The starboard aileron's servo lies flat inside a drone's wing. Liquid foam is poured into the closed wing round it, and the servo must still come out from below afterwards.

From the output shaft, in mm outboard, aft and up:
- Servo case: 4 to 33 outboard, -7 to 23 aft, 10 thick, centred on the shaft. Its lugs take 2.2 mm tapping screws at (14, -10) and (14, 26).
- A 46 x 46 x 0.8 cover closes the bay from below, centred at (15, 8), its top at -5.3. Its tapping screws stand at (-5.3, 20) and (30, -11.3).
- The lead comes out of a 6 mm conduit 12.85 inboard, 30 forward and 2.4 up. The conduit ends there flush with the outboard face of a plywood rib, which is there to bond to. It enters the case's front at 23.5 outboard through a 6.4 x 4 plug, which stays in the bay.
- Over the servo the upper skin is 10 or more above the shaft. The lower skin is there to bond to.
- The servo's arm stands at 0 outboard and points down through a slot in the cover. The pushrod pulls on it with up to 56 N, 16 below the shaft.
- 150 a year.

The foam decides the shape: everything but the underside has to be closed. So the frame is a box with a roof, and a covered passage leads from the conduit's end along the wing and then back into the bay. A passage that turns a corner inside one closed piece is easy to print in PA12 powder and hard to make otherwise.

Walls are 1 mm, and the servo has 0.3 mm beside it and 0.2 mm above. The top stands 7 mm above the shaft, well under the upper skin. Along the wing the passage is 6 mm square inside, as wide as the conduit.

Screws go into 5 mm bosses with 1.7 mm holes, closed at the top so that no foam gets in. Under the bay a flange of 52 x 54 mm surrounds the cover's recess and supports its edge. The frame's underside is trimmed to the curve of the lower skin, with 0.15 mm left for glue, and that bond passes the pushrod's pull into the wing.

CAD program (CadQuery, mm):

```python
"""Starboard servo frame, as it lies in the wing: x runs to port, y aft and z up, and the output shaft is at (-559.85, 60, 3.2), at the middle of its arm."""

import math
import cadquery as cq

BOND = 0.15  # glue line between a skin and what it covers
PLATE = 2  # plywood and laminate sheet
WING_THICKNESS = 0.124
WING_CAMBER = 0.035
ROOT_X, TIP_X = 105, 1050
ROOT_NOSE, TIP_NOSE, WING_EDGE = -110, -29, 152
RIBS_X = (545, 996)
SERVO_CONDUIT = (6, 5)
SERVO_CONDUIT_AT = (30, 5.6)
AILERON_HINGE = (108, 4.2)
AILERON_RUN = (561, 1047)
HORN_X = AILERON_RUN[0] - PLATE / 2 - 0.15
SERVO = (29, 30, 10)
SERVO_CORNER = (4, -7)
SERVO_LUGS = [(14, -10), (14, 26)]
LINK = 48
SERVO_OUTLET = 23.5
LID, LID_MIDDLE, LID_Z, LID_SCREWS = (46, 46, 0.8), (15, 8), -5.3, [(-5.3, 20), (30, -11.3)]
HOUSING_WALL, HOUSING_TOP, HOUSING_BOSS = 1, 7, 5  # round a servo and its screws
PILOT = 1.7
AILERON_SERVO = (HORN_X, AILERON_HINGE[0] - LINK, 3.2)


def spaced(a, b, count):
    """Stations from a to b."""
    return [a + (b - a) * k / (count - 1) for k in range(count)]


def foil(turn, nose, edge, thickness, camber=0.0):
    """A point, along and across, of a NACA four-digit section with a rounded trailing edge; the turn starts there."""
    t = (1 + math.cos(turn)) / 2
    half = 5 * thickness * (0.2969 * math.sqrt(t) - 0.126 * t - 0.3516 * t**2 + 0.2843 * t**3 - 0.1036 * t**4)
    crown = camber * (1 - ((t - 0.4) / (0.4 if t < 0.4 else 0.6)) ** 2)
    rounding = min(1.5, thickness / 8) * math.sin(turn)
    return nose + t * (edge - nose), crown + math.copysign(half, math.sin(turn)) + rounding * t**4


def outward(surface, station, turn, by):
    """The point of a surface's section that lies 'by' outside the surface."""
    point = surface(station, turn)
    along = (surface(station, turn + 0.02) - surface(station, turn - 0.02)).normalized()
    step = surface(station + 0.01, turn) - point
    flat = (surface(station, 0) - surface(station, math.pi)).cross(surface(station, math.pi / 2) - surface(station, -math.pi / 2)).normalized()
    normal = along.cross(flat)
    return point + normal * (by * math.hypot(1, step.dot(normal) / step.dot(flat)))


def chord_turn(share):
    return math.acos(2 * share - 1)


def blunt(surface, station, by, last):
    """A foil's section, 'by' outside its surface and cut square at this share of the chord."""
    a = chord_turn(last)
    run = spaced(a, 2 * math.pi - a, 33)
    side = cq.Edge.makeSpline([outward(surface, station, t, by) for t in run], parameters=list(range(len(run))))
    return cq.Wire.assembleEdges([side, cq.Edge.makeLine(side.endPoint(), side.startPoint())])


def filling(surface, stations, by, last):
    """What fits inside a foil, without its thin edges."""
    return cq.Workplane(obj=cq.Solid.makeLoft([blunt(surface, s, by, last) for s in stations], True))


def block(x0, x1, y0, y1, z0, z1):
    return cq.Workplane("XY", origin=(x0, y0, z0)).box(x1 - x0, y1 - y0, z1 - z0, centered=False)


def bars(places, z0, z1, d):
    return cq.Workplane("XY", origin=(0, 0, z0)).pushPoints(places).circle(d / 2).extrude(z1 - z0)


def straight_wing(x, turn):
    nose = ROOT_NOSE + (TIP_NOSE - ROOT_NOSE) * (x - ROOT_X) / (TIP_X - ROOT_X)
    chord = WING_EDGE - nose
    y, z = foil(turn, nose, WING_EDGE, WING_THICKNESS * chord, WING_CAMBER * chord)
    return cq.Vector(x, y, z)


def servo_bay():
    """The room of a servo, its arm, lugs, screws and cover, and a way for its lead and plug."""
    (x, y), (length, width, height) = SERVO_CORNER, SERVO
    cover = (
        cq.Workplane("XY", origin=(*LID_MIDDLE, LID_Z - 8))
        .rect(LID[0] + 0.6, LID[1] + 0.6)
        .extrude(8)
        .edges("|Z")
        .fillet(3.3)
    )
    return (
        block(-2.5, x + length + 0.3, y - 0.3, y + width + 0.3, LID_Z - 1, height / 2 + 0.2)
        .union(block(SERVO_LUGS[0][0] - 4, SERVO_LUGS[0][0] + 4, y - 6.3, y + width + 6.3, LID_Z - 1, 1))
        .union(block(SERVO_OUTLET - 3.5, SERVO_OUTLET + 3.5, y - 16, y, LID_Z - 0.1, 2.5))
        .union(bars(SERVO_LUGS, 0, 6.1, PILOT))
        .union(bars(LID_SCREWS, LID_Z - 1, 2, PILOT))
        .union(cover)
    )


def servo_housing():
    """The walls round that room, with a flange for the cover and bosses for the screws."""
    (x, y), (length, width, height), wall = SERVO_CORNER, SERVO, HOUSING_WALL
    (middle_x, middle_y), half_x, half_y = LID_MIDDLE, LID[0] / 2 + 3, LID[1] / 2 + 4
    return (
        block(middle_x - half_x, middle_x + half_x, middle_y - half_y, middle_y + half_y, -12, LID_Z + 0.2 + wall)
        .union(block(-2.5 - wall, x + length + 0.3 + wall, y - 0.3 - wall, y + width + 0.3 + wall, -12, HOUSING_TOP))
        .union(block(SERVO_LUGS[0][0] - 4 - wall, SERVO_LUGS[0][0] + 4 + wall, y - 6.3 - wall, y + width + 6.3 + wall, -12, 1 + wall))
        .union(block(SERVO_OUTLET - 3.5 - wall, SERVO_OUTLET + 3.5 + wall, middle_y - half_y, y, -12, 2.5 + wall))
        .union(bars(SERVO_LUGS, -12, HOUSING_TOP, HOUSING_BOSS))
        .union(bars(LID_SCREWS, -12, 3, HOUSING_BOSS))
    )


def gallery(grow, start):
    """The way of the aileron servo's lead from its conduit to the bay, 'grow' outside its room."""
    (y, z), outlet, half = SERVO_CONDUIT_AT, HORN_X + SERVO_OUTLET, SERVO_CONDUIT[0] / 2 + grow
    bay, floor = AILERON_SERVO[1] + SERVO_CORNER[1] - 11.5, AILERON_SERVO[2] + LID_Z - 0.1
    return block(start, outlet, y - half, y + half, z - half, z + half).union(
        block(outlet - 3.5 - grow, outlet + 3.5 + grow, y - half, bay + grow, -12 if grow else floor, z + half)
    )


def make_port_servo_frame():
    """Bonded to the lower skin and to the rib round the conduit's end, it is shut against the foam."""
    return (
        servo_housing()
        .translate(AILERON_SERVO)
        .union(gallery(HOUSING_WALL, RIBS_X[0] + PLATE + BOND))
        .intersect(filling(straight_wing, [HORN_X - 20, HORN_X + 50], -BOND, 0.8))
        .cut(servo_bay().translate(AILERON_SERVO))
        .cut(gallery(0, RIBS_X[0]))
    )


result = make_port_servo_frame().mirror("YZ")
```
